- Ties the removable front panel of a robot's cabinet to the frame behind it.
- Datum: the cabinet's centre line and the front faces of two frame posts.
- Posts: 30 mm wide, centred 150 mm either side. A slot down the middle of each front face takes M5 nuts.
- Panel: two blocks, 18 mm wide, centred 80 mm either side. Their backs lie 29 mm ahead of the posts and have M4 threads, screwed from behind.
- The panel's inside is 47 mm ahead of the posts at the middle.
- Load: a 100 N hand push on the panel, shared by the two blocks.
- Indoors, not seen in use. 400 a year, two per robot.

The blocks stand 29 mm ahead of the posts, so a flat bar would need spacers at two of its four screws. A strip bent to a hat shape makes the step itself: feet on the posts, crown against the blocks. It is 2 mm DC01, 30 mm high, laser-cut, bent and zinc-plated.

The legs stand 122 mm from the centre line. That leaves the crown flat well past the blocks, and the legs 12 mm inside the posts, with room for the bends.

Each block passes on 50 N, 42 mm from a leg. Taking the crown as resting on its legs, the stress at a block's screw hole, which leaves 25.5 mm of the height, is 50 × 42 / (25.5 × 2² / 6) = 124 MPa, under the roughly 140 MPa where this steel begins to yield. With all 100 N over one block it would see about 205 MPa and could bend, so that case should be tried.

Holes of 5.5 and 4.5 mm give the screws a little play to line the panel up.

The part in FreeCAD (millimetres):

```python
"""Panel rail. x = 0 is the cabinet's centre line, and z = 0 the rail's mid-height; the posts' front faces lie at y = -220, and the panel lies toward -y."""

import math

import FreeCAD as App
import Part
from FreeCAD import Vector

CLEAR = {2: 2.4, 2.5: 2.9, 3: 3.4, 4: 4.5, 5: 5.5, 6: 6.6, 8: 9}
COVER_WALL = 3
BLOCK = 18
HALF_W = 235
NOSE = (-270, -232, HALF_W - 1)  # front, front corners, half width there
PROFILE = 30
FRAME_AT = (150, 205)
RAIL_H = 30
RAIL_T = 2
RAIL_CROWN = 122
RAIL_BLOCK_X = 80


def outline(corners):
    """A face through corners (u, v), or (u, v, radius) where one is rounded."""
    points = [Vector(c[0], c[1], 0) for c in corners]
    spans = []
    for k, (c, p) in enumerate(zip(corners, points)):
        if len(c) > 2 and c[2]:
            r = c[2]
            a = (points[k - 1] - p).normalize()
            b = (points[(k + 1) % len(points)] - p).normalize()
            half = a.getAngle(b) / 2
            reach = r / math.tan(half)
            middle = p + (a + b).normalize() * (r / math.sin(half) - r)
            spans.append((p + a * reach, middle, p + b * reach))
        else:
            spans.append((p,))
    edges = []
    for k, span in enumerate(spans):
        edges.append(Part.LineSegment(spans[k - 1][-1], span[0]).toShape())
        if len(span) > 1:
            edges.append(Part.Arc(*span).toShape())
    return Part.Face(Part.Wire(edges))


def mirrored(half):
    """The corners of one half, followed by their images in the v axis."""
    return [*half, *[(-c[0], *c[1:]) for c in half[::-1]]]


def strip(path, t, r):
    """The section of a bent strip whose middle follows path, with inside radius r."""
    points, sides = [Vector(p[0], p[1], 0) for p in path], ([], [])
    for k, p in enumerate(points):
        a = (p - points[k - 1] if k else points[1] - p).normalize()
        b = (points[k + 1] - p).normalize() if k < len(points) - 1 else a
        mitre = Vector(0, 0, 1).cross(a + b) * (t / 2 / (1 + a.dot(b)))
        turn = a.cross(b).z
        for side, way in zip(sides, (1, -1)):
            q = p + mitre * way
            side.append((q.x, q.y, 0 if abs(turn) < 1e-6 else r + t * (turn * way < 0)))
    return outline(sides[0] + sides[1][::-1])


def bore(places, d, depth):
    return [Part.makeCylinder(d / 2, depth, p, Vector(0, -1, 0)) for p in places]


RAIL_FOOT_Y, RAIL_CROWN_Y = -FRAME_AT[1] - PROFILE / 2, NOSE[0] + COVER_WALL + BLOCK

foot, crown = RAIL_FOOT_Y - RAIL_T / 2, RAIL_CROWN_Y + RAIL_T / 2
section = strip(mirrored([(FRAME_AT[0] + PROFILE / 2, foot), (RAIL_CROWN, foot), (RAIL_CROWN, crown)]), RAIL_T, RAIL_T)
part = section.translated(Vector(0, 0, -RAIL_H / 2)).extrude(Vector(0, 0, RAIL_H))
holes = bore([Vector(s * FRAME_AT[0], RAIL_FOOT_Y, 0) for s in (1, -1)], CLEAR[5], RAIL_T)
holes += bore([Vector(s * RAIL_BLOCK_X, RAIL_CROWN_Y + RAIL_T, 0) for s in (1, -1)], CLEAR[4], RAIL_T)

result = part.cut(holes)
Part.show(result)
```
